Four M5 screws hold a glass-filled polyamide flange to an aluminium wall at up to 125 °C. Left to itself, the plastic would creep and the screws would go slack. One of these parts sits round each screw and carries its clamp load.

Requirements:
- Hole in the flange: 7.0 mm diameter, 4.6 mm from the mounting face to the pad under the screw head, with a 0.45 mm cone at the mounting face, where the part goes in.
- An M5 screw must pass freely.
- Tightening torque 2.5 Nm, about 2,500 N of clamp load.
- The part ends flush with the mounting face, and the screw head must land on it before the plastic.
- It must stay in its hole before mounting, against a 10 N push, without glue and despite the spread of moulded holes.
- 800,000 a year.

A closed ring would need a tight hole to stay put. A slit one springs outward and takes up the hole's spread. It is curled from 0.7 mm C45 strip to 7.2 mm outside; the 7.0 mm hole closes its 1 mm slit to about 0.4 mm and leaves 5.6 mm for the screw.

Closing it bends the wall by 0.35 × (1/3.15 − 1/3.25) = 0.34%, or about 700 MPa. Annealed steel would yield, so the part is hardened and tempered after curling, then tumbled and zinc plated. It must be baked straight after plating, because it stays sprung in its hole and hydrogen from the bath could crack it. The 10 N hold still needs a push-out test.

At 4.7 mm long it stands 0.1 mm above the pad, so the screw stops on steel. The ends keep about 9.4 mm² after their 0.1 mm chamfers, which puts roughly 270 MPa on the aluminium at 2,500 N. That leaves no room for a higher torque. The slit flares at both ends.

The part in FreeCAD (millimetres):

```python
"""Sleeve."""

import FreeCAD as App
import Part
from FreeCAD import Vector

SLEEVE_D, SLEEVE_T, SLEEVE_L, SLIT, SLIT_FLARE = 7.2, 0.7, 4.7, 1, 0.3  # free; its hole closes the slit to 0.4
SLEEVE_CHAMFER = 0.1  # tumbled; the ends bear an M5 screw at 2.5 Nm


def both_sides(edge):
    """The outline that has this right-hand edge and its mirror image."""
    return [*edge, *[(-x, y) for x, y in reversed(edge)]]


sleeve = Part.makeCylinder(SLEEVE_D / 2, SLEEVE_L).cut(Part.makeCylinder(SLEEVE_D / 2 - SLEEVE_T, SLEEVE_L))
sleeve = sleeve.makeChamfer(SLEEVE_CHAMFER, [e for e in sleeve.Edges if isinstance(e.Curve, Part.Circle)])

# slit with flared ends
half, mouth = SLIT / 2, SLIT / 2 + SLIT_FLARE
outline = both_sides([(mouth, 0), (half, 2 * SLIT_FLARE), (half, SLEEVE_L - 2 * SLIT_FLARE), (mouth, SLEEVE_L)])
points = [Vector(x, 0, z) for x, z in outline]
slit = Part.Face(Part.makePolygon(points + points[:1])).extrude(Vector(0, SLEEVE_D, 0))

result = sleeve.cut(slit)
slit_edges = [e for e in result.Edges if e.BoundBox.ZLength > SLEEVE_L / 2 and abs(e.CenterOfMass.x) < mouth]
result = result.makeChamfer(SLEEVE_CHAMFER, slit_edges)
Part.show(result)
```
